Please design the insulation between a servo motor's winding and the steel of its stator slots. The stack is 85 long. Measured from the shaft axis, each slot runs from radius 29.5 to 42, is 5.1 wide at the inner end and 9.5 at the outer, with 0.5 radii in the two outer corners and sharp inner ones. A mouth 2.2 wide opens to the bore; a separate closing strip will cover it from inside the liner.

Each slot takes 47 turns of 0.9 wire, drawn in along the slot. The supply is 300 V, and we want at least 3 mm of surface path from wire to steel at the ends. Switches on the winding open at 130 °C and warn the amplifier. The winding is impregnated afterwards. 54,000 pieces a year, 18 to a motor.

The slot fixes the outline, so what I choose is the film, its thickness and how far it stands out. A class F laminate of aramid and polyester withstands the 130 °C at which the switches open, with 25 °C to spare. Formed as a continuous channel, it only has to be cut to length.

At 0.5 thick it is stiff enough to keep its shape while the wires are drawn in, and leaves about 75 mm² inside for 30 mm² of copper. The legs run right to the tooth tips at radius 29.5, so no flank is bare and the closing strip has something to lap. The outer bends have a radius of 1, larger than the slot's 0.5, so the corners don't hold the liner off the slot's bottom. It is 91 long: 3 mm stands out of the stack at each end, which gives the surface path.

The part in build123d (millimetres):

```python
"""Slot liner."""

from math import cos, radians, tan
from build123d import *

SLOTS = 18
LAMINATION_T = 0.5
LAMINATIONS = 170
STACK_L = LAMINATIONS * LAMINATION_T
LINER_T = 0.5
LINER_CUFF = 3
STATOR = dict(d=100, bore=56, slot=(29.5, 42), tooth=5.2, mouth=2.2, coil=30.02, room=LINER_T + 0.02, lanes=(43.6, 33.6), head_w=6, neck=7, foot=9, head=20)


def section(points, plane=Plane.XZ):
    with BuildSketch(plane) as sketch:
        with BuildLine():
            Polyline(*[p[:2] for p in points], close=True)
        make_face()
        for p in points:
            if len(p) > 2:
                fillet(sketch.vertices().sort_by_distance((p[0], p[1], 0))[0], p[2])
    return sketch.sketch


def slot_half(core, x, room=0.0):
    """Half the width of a slot between parallel teeth, at radius x."""
    half = radians(180 / SLOTS)
    return x * tan(half) - (core["tooth"] / 2 + room) / cos(half)


LINER_BEND_R = 0.5


def channel(outer, inner):
    """A U about the X axis, from one leg's outside and inside, each from its tip to its bend."""
    return [*outer, *[(x, -y, *r) for x, y, *r in outer[::-1] + inner], *inner[::-1]]


near, far = STATOR["slot"]
outer = [(near, slot_half(STATOR, near)), (far, slot_half(STATOR, far), LINER_BEND_R + LINER_T)]
inner = [(near, slot_half(STATOR, near, LINER_T)), (far - LINER_T, slot_half(STATOR, far - LINER_T, LINER_T), LINER_BEND_R)]
with BuildPart() as liner:
    extrude(section(channel(outer, inner), Plane.XY), amount=STACK_L / 2 + LINER_CUFF, both=True)

result = liner.part
```
